A warehouse robot runs on two hub-motor wheels. This is the fixed axle inside one wheel. Positions run along the axis from the middle of the stator, positive outward.

- Stator hub: 32 mm bore, from -5 to +7, with a keyway for a 5 x 5 x 10 key; 15 N m at peak.
- Bearings 20 x 42 x 12 at -20 to -8 and at 22 to 34. They must never be clamped against each other.
- Shaft seal on 20 mm, from -26 to -21.
- Suspension arm, 28 mm wide, centred at -43. Its slot is 20.1 mm wide and open below; a clamp plate presses the axle up into it, on two flats 15 mm apart, above and below.
- Leads of 4, 2.5 and 2 mm must run from the stator hub to the inner end. They reach the axle through a slot in the hub, 10 mm wide and opposite its keyway.
- Wheel load 315 N, acting at +14.
- Room: from -75 to +35.
- Indoor use; 400 a year.

The wheel hangs from one side, so the weakest section is the outer end of the flats, at -28.9. There 315 N × 43 mm = 13.5 N m acts on about 510 mm³, which is 26 MPa. C45 bears over 300 MPa, and that leaves room for an 11 mm bore as the cable way, with 2 mm of wall behind each flat. A 9 mm side hole lets the leads out at the stator.

The axle is turned from both ends. Flats, keyway and outlet are milled, and the bearing seats are ground in one holding so that they share an axis. A 36 mm collar stops the stator, whose seat is 0.04 mm oversize for a press fit. Without that fit the keyway would see 15 N m / 16 mm = 940 N on 15 mm² of flank, or 63 MPa.

The outer shoulder stands at 21.8, leaving its bearing 0.2 mm of float.

CAD program (FreeCAD, mm):

```python
"""Axle."""

import math
import FreeCAD as App
import Part
from FreeCAD import Vector

LEAD_IN = 0.5
JOURNAL_PLAY = 0.02
PRESS_GRIP = 0.04
TRACK = 390
BRAKE_ROOM = 14
HUB_X = TRACK / 2 - BRAKE_ROOM
WHEEL_BEARING, WHEEL_BEARING_AT = (20, 42, 12), 8  # 6004
STATOR_BORE = 32
STATOR_WEB = (-5, 7)
KEY, KEY_DEEP = (10, 5), 3  # DIN 6885 A 5 x 5 x 10
KEY_AT = sum(STATOR_WEB) / 2
AXLE_D, AXLE_FROM, AXLE_FLATS, AXLE_BORE, AXLE_BORE_DEEP, AXLE_OUTLET = 20, -66, 15, 11, 71, 9
AXLE_SHOULDER_D, AXLE_COLLAR_D = 25, 36
AXLE_JOURNAL, AXLE_SEAT = AXLE_D - JOURNAL_PLAY, STATOR_BORE + PRESS_GRIP
WHEEL_FLOAT = 0.2  # along the axle, so that the bearings are never clamped against each other
AXLE_STEP, AXLE_TO = WHEEL_BEARING_AT + BRAKE_ROOM - WHEEL_FLOAT, WHEEL_BEARING_AT + BRAKE_ROOM + WHEEL_BEARING[2]
ROCKER_X = 138
ROCKER_WIDE = 28
AXLE_PLAY = 0.1


def chamfered(points):
    """A profile in which a third number on a corner is its chamfer."""
    out = []
    for k, (r, z, *size) in enumerate(points):
        for near in (points[k - 1], points[(k + 1) % len(points)]) if size else ():
            share = size[0] / math.dist((r, z), near[:2])
            out.append((r + (near[0] - r) * share, z + (near[1] - z) * share))
        out += [] if size else [(r, z)]
    return out


AXLE_OUTSIDE = chamfered([
    (0, AXLE_FROM), (AXLE_JOURNAL / 2, AXLE_FROM, 1), (AXLE_JOURNAL / 2, -WHEEL_BEARING_AT), (AXLE_SHOULDER_D / 2, -WHEEL_BEARING_AT), (AXLE_SHOULDER_D / 2, 1 - WHEEL_BEARING_AT),
    (AXLE_COLLAR_D / 2, 1 - WHEEL_BEARING_AT, 0.3), (AXLE_COLLAR_D / 2, STATOR_WEB[0]), (AXLE_SEAT / 2, STATOR_WEB[0]), (AXLE_SEAT / 2, STATOR_WEB[1], LEAD_IN),
    (AXLE_SHOULDER_D / 2, STATOR_WEB[1]), (AXLE_SHOULDER_D / 2, AXLE_STEP), (AXLE_JOURNAL / 2, AXLE_STEP), (AXLE_JOURNAL / 2, AXLE_TO, 1), (0, AXLE_TO)])


def turned(points):
    corners = [Vector(r, 0, z) for r, z in points]
    profile = Part.Face(Part.makePolygon(corners + corners[:1]))
    return profile.revolve(Vector(0, 0, 0), Vector(0, 0, 1), 360)


def slot(x, z, length, width, deep):
    """A round-ended slot along z, extruded from x along +x."""
    r, half = width / 2, (length - width) / 2
    a, b = Vector(x, -r, z - half), Vector(x, -r, z + half)
    c, d = Vector(x, r, z + half), Vector(x, r, z - half)
    edges = [
        Part.LineSegment(a, b).toShape(),
        Part.Arc(b, Vector(x, 0, z + length / 2), c).toShape(),
        Part.LineSegment(c, d).toShape(),
        Part.Arc(d, Vector(x, 0, z - length / 2), a).toShape(),
    ]
    return Part.Face(Part.Wire(edges)).extrude(Vector(deep, 0, 0))


def axle_flats():
    """From where to where the flats run, for the suspension arm."""
    middle, half = ROCKER_X - HUB_X, ROCKER_WIDE / 2 + AXLE_PLAY
    return middle - half, middle + half


start, end = axle_flats()
axle = turned(AXLE_OUTSIDE)
for x in (-AXLE_FLATS / 2 - AXLE_D, AXLE_FLATS / 2):
    axle = axle.cut(Part.makeBox(AXLE_D, AXLE_D, end - start, Vector(x, -AXLE_D / 2, start)))
axle = axle.cut(slot(STATOR_BORE / 2 - KEY_DEEP, KEY_AT, *KEY, 2 * KEY_DEEP))  # keyway
axle = axle.cut(Part.makeCylinder(AXLE_BORE / 2, AXLE_BORE_DEEP, Vector(0, 0, AXLE_FROM)))  # cable way
axle = axle.cut(Part.makeCylinder(AXLE_OUTLET / 2, AXLE_SEAT / 2, Vector(-AXLE_SEAT / 2, 0, 0), Vector(1, 0, 0)))

result = axle.removeSplitter()
Part.show(result)
```
